A robotic mower's electronics sit in an open tub, and this part closes it from above against a hose, lets it breathe and carries the controls; 50,000 are needed a year. Taking x from the drive axle and heights from the tub's sealing face, the rim runs from x = -110 to 286, 144 mm wide and narrowing to 120, with a 3.5 mm wall, a 4 mm foam cord in a groove round it and twelve screw bosses; an upright 1.6 mm circuit board at x = -67 ends 15 mm up and needs holding. On top go a film keypad (x = 129 to 210, 67.5 mm up) with five keys, five 3 mm light pipes and a switch board 13 mm below it, and a STOP button that turns on 3 mm pins at x = 274, 62 mm up, has its spring at x = 239, lands 45 mm up, rests two heels against this part at x = 279 when released, works two Hall switches on the switch board through the wall with a magnet, and may be pushed with 100 N.

The part must be stiff, tough and true to size, with many features on both faces, so it is moulded in PC-ABS with 3 mm walls. The flange presses the cord, and a 3 mm lip inside the tub's wall centres it with about 0.35 mm of clearance.

Only small holes pierce the roof: 12 mm under each key, covered by the film, 3.06 mm for the glued light pipes, and a 4 mm vent for a membrane. The STOP button needs none. Its two hinge ears, 6 mm thick, and the spring's spigot stand on a plinth outside the sealed wall, and their holes are 2.95 mm so that the pins press in. The button lands on the plinth, which takes about two thirds of a 100 N push above the spring off the ears.

Below, two slotted ribs hold the upright board's top edge, with a 30° lead-in, since the lid goes on blind. Four bosses carry the switch board.

The model, in build123d:

```python
"""Upper chassis. Its z runs up from the lawn, 135 below the tub's sealing face."""

import math
from functools import cache
from build123d import *

ADD, CUT, KEEP = Mode.ADD, Mode.SUBTRACT, Mode.INTERSECT
STOP_HINGE = (274, 197)  # x, z: behind the button
PILOT = 3.3
CLEAR = 4.6
SMALL_PILOT = 2.3
SMALL_BOSS = 6
TUB_PLAN = [(-110, 72, 24), (170, 72, 150), (286, 60, 20)]  # outside of the wall at the rim
TUB_WALL = 3.5
RIM_Z = 135
RIM_W = 7
RIM_SCREWS = [(-122.5, 32, 0), (-52, 84.5, 90), (52, 84.5, 90), (140, 84.5, 90), (240, 77.5, 84), (298.5, 40, 180)]  # x, y, direction of the rib to the wall
BOARD_X, BOARD_W, BOARD_H, BOARD_T, BOARD_FOOT = -66.8, 120, 84, 1.6, 66  # main board, upright
BOARD_SLOTS = 40
BOARD_PLAY = 0.15
ROOF_Z, LID_WALL = 160, 3
VENT_AT = (30, 30)
CONSOLE_PLAN = [(73, 0, 200), (78, 37.5, 11), (150, 45, 800), (215, 49, 2)]
CONSOLE_CROWN = [(60, 210.5, 206), (125, 208, 204.5), (222, 204.2, 203.6)]  # x, height in the middle, height at y = 55
KEYPAD_PLAN = [(129, 0, 250), (131, 35, 11), (210, 41.5, 5)]
KEYPAD_WELL = [(117, 0, 250), (119, 37, 13), (213.5, 46.5, 6)]  # the sloping rim round the keypad, 8 above its floor
KEYPAD_Z = 202.5
POWER_KEY = (148.5, 0, 18)  # x, y, diameter
KEYS = [(175.5, 0, 15, 36), (197.5, 0, 15, 23), (197.5, -23.5, 15, 16), (197.5, 23.5, 15, 16)]  # x, y, length, width
LAMP_D = 3
LAMP_SEAT = 7  # length of the collar that each light pipe is glued into
LAMPS = [(136, 0), (164, 0), (186.5, 0), (186.5, -23.5), (186.5, 23.5)]
KEY_BOARD_Z = 189.7
KEY_BOARD_SCREWS = [(142, 27), (175.5, 29)]
PLINTH_Z, PLINTH_BACK, PLINTH_DRAFT, STOP_EAR_Y, STOP_EAR_T, STOP_SPRING_X = 180, 279, 1.5, 14, 6, 239
HINGE_PIN = (3, 12)
SPRING_D = 10
SPRING_WIRE = 0.8


def both(half, flip=1):
    """A whole outline from its half; flip says which coordinate is mirrored."""
    return [*half, *(tuple(-v if k == flip else v for k, v in enumerate(p)) for p in half[::-1] if p[flip])]


def pairs(spots):
    """Each place on the left and on the right."""
    return [(p[0], side * p[1], *p[2:]) for p in spots for side in (-1, 1)]


def oblong(x0, x1, y0, y1, r=0):
    return [(x0, y0, r), (x1, y0, r), (x1, y1, r), (x0, y1, r)]


def polar(r, degrees):
    return r * math.cos(math.radians(degrees)), r * math.sin(math.radians(degrees))


def slope(degrees):
    return math.tan(math.radians(degrees))


def outline(corners, grow=0.0):
    """A sketch through corners (u, v) or (u, v, radius), set out all round by grow."""
    if sum(a[0] * b[1] - a[1] * b[0] for a, b in zip(corners, [*corners[1:], corners[0]])) < 0:
        corners = corners[::-1]
    points, runs = [Vector(c[0], c[1]) for c in corners], []
    for k, (here, corner) in enumerate(zip(points, corners)):
        come, go = (here - points[k - 1]).normalized(), (points[(k + 1) % len(points)] - here).normalized()
        turn = math.atan2(come.cross(go).Z, come.dot(go))
        out = (come + go).normalized().cross(Vector(0, 0, 1))
        tip = here + out * (grow / math.cos(turn / 2))
        if len(corner) < 3 or not corner[2]:
            runs.append([tip])
            continue
        r = max(corner[2] + math.copysign(1, turn) * grow, 0.3)
        back = r * abs(math.tan(turn / 2))
        runs.append([tip - come * back, tip - out * math.copysign(r / math.cos(turn / 2) - r, turn), tip + go * back])
    edges = []
    for run, after in zip(runs, [*runs[1:], runs[0]]):
        edges += [Edge.make_three_point_arc(*run)] if len(run) == 3 else []
        edges.append(Edge.make_line(run[-1], after[0]))
    return Face(Wire(edges))


def pad(corners, start, end, draft=1.0, grow=0.0, mode=ADD, on=Plane.XY):
    """A feature with this outline at start, which narrows by the draft toward end."""
    first = on.offset(start) * outline(corners, grow)
    if not draft:
        return extrude(first, amount=end - start, dir=on.z_dir, mode=mode)
    return loft([first, on.offset(end) * outline(corners, grow - abs(end - start) * slope(draft))], ruled=True, mode=mode)


def pegs(spots, d, start, end, draft=1.0, mode=ADD, on=Plane.XY):
    """Round bosses or holes, d across at start, which narrow by the draft toward end."""
    way, length = on.z_dir * math.copysign(1, end - start), abs(end - start)
    bases = [Plane(on.from_local_coords((p[0], p[1], start)), x_dir=on.x_dir, z_dir=way) for p in spots]
    add([Solid.make_cone(d / 2, d / 2 - length * slope(draft), length, b) if draft else Solid.make_cylinder(d / 2, length, b) for b in bases], mode=mode)


def pilots(spots, mouth, end, d=PILOT, on=Plane.XY):
    """Holes for thread-forming screws, with the draft of their core pins."""
    pegs(spots, d + 0.04, mouth + math.copysign(0.5, mouth - end), end, 0.52, CUT, on)


def ribs(lines, t, start, end, mode=ADD, on=Plane.XY, draft=0.5):
    """Straight ribs (u0, v0, u1, v1), t thick at start and thinner toward end."""
    plates = []
    for u0, v0, u1, v1 in lines:
        a, b = Vector(u0, v0), Vector(u1, v1)
        n = (b - a).normalized().cross(Vector(0, 0, t / 2))
        plan = [(p.X, p.Y) for p in (a + n, b + n, b - n, a - n)]
        plates.append(Solid.make_loft([(on.offset(z) * outline(plan, -abs(z - start) * slope(draft))).outer_wire() for z in (start, end)], ruled=True))
    add(plates, mode=mode)


def rim_ties(reach):
    """From each rim screw toward the wall."""
    for x, y, way in pairs(RIM_SCREWS):
        dx, dy = polar(reach, way)
        yield x, y, x + dx * (-1 if 0 < way < 90 else 1), y - math.copysign(dy, y)


def board_ribs(start, end, slot_from, slot_to):
    """Ribs with a slot for the main board's edge."""
    ribs([(BOARD_X - 7, y, BOARD_X + BOARD_T + 7, y) for y in (-BOARD_SLOTS, BOARD_SLOTS)], 2.2, start, end)
    pad(oblong(BOARD_X - BOARD_PLAY, BOARD_X + BOARD_T + BOARD_PLAY, -BOARD_W / 2, BOARD_W / 2), slot_from, slot_to, -1, mode=CUT)


def board_funnel(throat, mouth, mode=CUT):
    """The lead-in that finds the main board's edge."""
    half = [(BOARD_T / 2, throat), (BOARD_T / 2 + abs(mouth - throat) * slope(30), mouth)]
    pad([(BOARD_X + BOARD_T / 2 + u, z) for u, z in both(half, 0)], -BOARD_W / 2 - 0.3, BOARD_W / 2 + 0.3, 0, mode=mode, on=Plane.XZ)


def console_crown(depth):
    """All that lies under the console's crowned top, or so far under it."""
    with BuildPart() as crown:
        for x, middle, edge in CONSOLE_CROWN:
            with BuildSketch(Plane.YZ.offset(x)):
                with BuildLine():
                    ThreePointArc((-55, edge - depth), (0, middle - depth), (55, edge - depth))
                    Polyline((55, edge - depth), (55, 120), (-55, 120), (-55, edge - depth))
                make_face()
        loft()
    return crown.part


def console(inset):
    with BuildPart() as tower:
        pad(both(CONSOLE_PLAN), 212, ROOF_Z - 6, -1.2, -inset)
        add(console_crown(inset), mode=KEEP)
        if inset:
            pad([(KEYPAD_PLAN[0][0] - 0.5, KEYPAD_Z - 2.6), (230, KEYPAD_Z - 2.6), (230, 215), (KEYPAD_PLAN[0][0] - 25, 215)], -60, 60, 0, mode=CUT, on=Plane.XZ)
        else:
            top = tower.faces().sort_by(Axis.Z)[-1]
            fillet(top.edges(), 1.2)
            loft([Pos(0, 0, KEYPAD_Z) * outline(both(KEYPAD_PLAN), 0.3), Pos(0, 0, KEYPAD_Z + 8) * outline(both(KEYPAD_WELL))], ruled=True, mode=CUT)
    return tower.part


def lid_form(inset):
    """The upper chassis above its flange, or the room that lies so far inside it."""
    with BuildPart() as form:
        pad(both(TUB_PLAN), RIM_Z - inset * 2, ROOF_Z - inset, 2, -TUB_WALL - 0.4 - inset * 0.9)
        fillet(form.edges().group_by(Axis.Z)[-1], 7 - inset)
        add(console(inset))
        pad(both([(205, 43), (PLINTH_BACK, 27, 5)]), PLINTH_Z - inset, ROOF_Z - 10, -PLINTH_DRAFT, -inset)
    return form.part


def key_spots():
    return [p[:2] for p in (POWER_KEY, *KEYS)]


@cache
def make_upper_chassis():
    hinge_x, hinge_z = STOP_HINGE
    with BuildPart() as lid:
        add(lid_form(0))
        pad(both(TUB_PLAN), RIM_Z, RIM_Z + LID_WALL, 1, RIM_W)
        pad(both(TUB_PLAN), RIM_Z + 1, RIM_Z - 3, 3, -TUB_WALL - 0.3)  # the lip that centres it in the tub
        for x, y, _ in pairs(RIM_SCREWS):
            pad(oblong(x - 5.5, x + 5.5, y - 5.5, y + 5.5, 3.5), RIM_Z, RIM_Z + LID_WALL)
        ribs(rim_ties(9), 10.6, RIM_Z, RIM_Z + LID_WALL, draft=1)
        add(lid_form(LID_WALL), mode=CUT)
        pegs(pairs(RIM_SCREWS), CLEAR, RIM_Z - 1, RIM_Z + 4, 0, CUT)
        pegs([VENT_AT], 4, ROOF_Z + 1, ROOF_Z - 4, 0, CUT)
        board_ribs(ROOF_Z - LID_WALL + 1, ROOF_Z - 17, BOARD_FOOT + BOARD_H + 1, ROOF_Z - 18)
        board_funnel(ROOF_Z - 12, ROOF_Z - 17.5)
        pegs(key_spots(), 12, KEYPAD_Z + 1, KEYPAD_Z - 4, 0, CUT)
        pegs(LAMPS, LAMP_D + 2.8, KEYPAD_Z - 2, KEYPAD_Z - LAMP_SEAT)
        pegs(LAMPS, LAMP_D + 0.06, KEYPAD_Z + 1, KEYPAD_Z - LAMP_SEAT, 0, CUT)
        pegs(pairs(KEY_BOARD_SCREWS), SMALL_BOSS + 0.3, KEYPAD_Z - 2, KEY_BOARD_Z, 0.8)
        pilots(pairs(KEY_BOARD_SCREWS), KEY_BOARD_Z, KEYPAD_Z - 2.6, SMALL_PILOT)
        # STOP button: hinge ears and the spring's spigot
        ribs([(hinge_x - 5, y, hinge_x + 4.5, y) for y in (-STOP_EAR_Y, STOP_EAR_Y)], STOP_EAR_T, PLINTH_Z - 1, hinge_z + 4)
        pegs([STOP_HINGE], HINGE_PIN[0] - 0.05, -STOP_EAR_Y - 4, STOP_EAR_Y + 4, 0, CUT, Plane.XZ)
        spring_spigot(PLINTH_Z - 1, PLINTH_Z + 6)
    return lid.part


def spring_spigot(start, end):
    pegs([(STOP_SPRING_X, 0)], SPRING_D - 2 * SPRING_WIRE - 0.3, start, end, 2)
    pegs([(STOP_SPRING_X, 0)], 4.8, end, start + math.copysign(1, end - start), 1, CUT)


result = make_upper_chassis()
```
